Inside the end wall of a pole-operated switch, this plate lengthens the bearing of the handle's 20.6 mm journal, ends the handle's 80 degree stroke both ways and carries the pivot pin of a safety pawl. From the journal's axis and the wall's inner face, the crank turns 3 to 6 mm in; at each end of the stroke one of its two horns hangs straight down to 30.5 mm below the axis, with its stopping face 8 mm in front of the centre line at off and 8 mm behind it at on. The pawl pin has a 6 mm tail and sits 33 mm forward and 32 mm down, while the 8.5 mm riveted end of a latch pin occupies the wall 15 mm forward and 24.5 mm up. A 150 N pull at 86.5 mm from the axis must do no damage; 2,000 a year.

Three jobs meet round one axis, so one piece of 3 mm DC01 does them all and keeps their positions true to each other. It is laser-cut, folded once, welded inside the wall and coated with it.

**Bearing.** The 21 mm bore adds 3 mm of length to what the thin wall gives the journal.

**Stop.** A tab 16 mm wide is folded inwards below the axis, and each horn meets one of its edges. The full pull puts 150 N × 86.5 mm / 27.5 mm = 470 N on it. That load runs along the tab's width, so bending where it leaves the plate is only 470 × 7.5 / (3 × 16² / 6) = 28 MPa. The fold starts 3 mm beyond the plate's edge and needs no relief cuts.

**Pawl.** A 16 mm wide arm reaches forwards and down to a 6.2 mm hole for the pin.

The plate's upper edge stops 20 mm above the axis, which just clears the latch pin's riveted end.

CAD program (CadQuery, mm):

```python
"""Stop plate. It lengthens the hub's bearing and carries the pawl; its tab ends the handle's stroke both ways."""

from math import atan2, degrees, hypot
import cadquery as cq

PLATE = 3
HUB_Y = 50
HUB_Z = 128.5
HUB_D = 36
JOURNAL = 21
STOP_R = 27.5
STOP_W = 16
TAIL_HOLE = 6.2
PAWL_Y = 17
PAWL_Z = 96.5
LEVER_R = 8

pawl = (HUB_Y - PAWL_Y, PAWL_Z - HUB_Z)

plate = cq.Workplane("XY").rect(56, 40).extrude(-PLATE).edges("|Z").fillet(4)
arm = (
    cq.Workplane("XY")
    .moveTo(pawl[0] / 2, pawl[1] / 2)
    .slot2D(hypot(*pawl) + 2 * LEVER_R, 2 * LEVER_R, degrees(atan2(pawl[1], pawl[0])))
    .extrude(-PLATE)
)
holes = (
    cq.Workplane("XY")
    .circle(JOURNAL / 2)
    .moveTo(*pawl)
    .circle(TAIL_HOLE / 2)
    .extrude(-PLATE)
)

# The section of the bent tab, with an inside radius of one sheet thickness
outer = -STOP_R - PLATE / 2
inner = -STOP_R + PLATE / 2
bend = inner + PLATE
tab = (
    cq.Workplane("YZ")
    .moveTo(-HUB_D / 2, 0)
    .lineTo(bend, 0)
    .tangentArcPoint((outer, -2 * PLATE), relative=False)
    .lineTo(outer, -15)
    .lineTo(inner, -15)
    .lineTo(inner, -2 * PLATE)
    .tangentArcPoint((bend, -PLATE), relative=False)
    .lineTo(-HUB_D / 2, -PLATE)
    .close()
    .extrude(STOP_W / 2, both=True)
)

result = plate.union(arm).cut(holes).union(tab)
```
